- Holds the rear end of a cooling fan inside a flat steel case, from the case's top. The fan weighs 0.43 kg; about half rests here.
- Datum: the case's left lower front corner; x right, y back, z up.
- Fan: 80 mm square, centred at x 42.5, z 42, rear face at y = 77. Its bore is 76 mm and must stay open to the air. Plastic corner lugs have 4.3 mm holes on a 71.5 mm square, for 5 mm screws.
- Fan length varies by up to half a millimetre.
- Case top: two seats for M3 screws at x 16.5 and 68.5, y 84.6, holes 4.2 mm, undersides at z = 82.1.
- An insulating film starts at y = 90 under the top; a circuit board lies below z = 74 from y = 87 back.
- Indoor air, up to 35 °C in the room.
- Yearly need: 30,000.

Two screws above and four behind call for a plate with two tabs. At this volume a progressive die makes it in one piece from 1 mm galvanised steel.

The plate is 80 mm square like the fan, with 5.3 mm holes for its screws. A 75 mm opening leaves 2.5 mm of sheet between it and the plate's edge, and covers the edge of the bore by less than a millimetre.

Two tabs, 9.5 mm wide, fold back under the case top and end at y = 89.1, short of the film. Reliefs of 1.2 mm beside each let it bend without tearing the plate.

One millimetre of sheet holds only two turns of an M3 thread. Each tab therefore has an extruded collar, 2.1 mm deep in all, for four turns. The 4.2 mm holes above let the bracket shift 0.5 mm either way, which takes up the fan's length.

The model, in OpenSCAD:

```openscad
// Fan bracket.

$fn = 96;

H = 84;
T = 1;  // sheet
R = 1;  // inside bend radius
BEND = T + R;
RELIEF = 1.2;
DIMPLE_H = 0.9;
COLLAR_H = 1.1;
LAP = T + DIMPLE_H;  // from the case's outer top face, z = H, down to the undersides of its screw seats
FAN = 80;
FAN_X = 42.5;
FAN_Z = H / 2;
FAN_PITCH = 71.5;
FAN_DEPTH = 76;
OPENING_FLATS = 75;
FAN_CLEAR = 5.3;
BRACKET_Y = T + FAN_DEPTH;
BRACKET_TAB = 9.5;
BRACKET_SCREWS = [for (s = [-1, 1]) [FAN_X + s * 26, 84.6]];

y = BRACKET_Y;
z = H - LAP;
eps = 0.01;

module plate() {
    translate([FAN_X, y + T, FAN_Z])
        rotate([90, 0, 0])
            linear_extrude(T)
                difference() {
                    offset(r = 2) square(FAN - 2 * 2, center = true);
                    circle(d = OPENING_FLATS, $fn = 288);
                    for (i = [-1, 1], j = [-1, 1])
                        translate([i, j] * FAN_PITCH / 2) circle(d = FAN_CLEAR);
                    for (p = BRACKET_SCREWS)
                        translate([p[0] - FAN_X, z - FAN_Z])
                            square([BRACKET_TAB + 2 * RELIEF, 2 * BEND + RELIEF], center = true);
                }
}

module tab(x, screw_y) {
    bend_centre = [y + BEND, z - BEND];
    step = 360 / $fn;
    translate([x - BRACKET_TAB / 2, 0, 0])
        rotate([90, 0, 90])
            linear_extrude(BRACKET_TAB)
                polygon(concat(
                    [[y, z - T / 2 - 3]],
                    [for (a = [180 : -step : 90]) bend_centre + BEND * [cos(a), sin(a)]],
                    [[screw_y + 4.5, z], [screw_y + 4.5, z - T]],
                    [for (a = [90 : step : 180]) bend_centre + R * [cos(a), sin(a)]],
                    [[y + T, z - T / 2 - 3]]
                ));
}

difference() {
    union() {
        plate();
        for (p = BRACKET_SCREWS) {
            tab(p[0], p[1]);
            // Collar, rooted in the middle of the sheet.
            translate([p[0], p[1], z - T - COLLAR_H])
                cylinder(d = 3 + T, h = COLLAR_H + T / 2);
        }
    }
    // Extruded holes, tapped M3.
    for (p = BRACKET_SCREWS)
        translate([p[0], p[1], z - T - COLLAR_H - eps])
            cylinder(d = 3, h = T + COLLAR_H + 2 * eps);
}
```
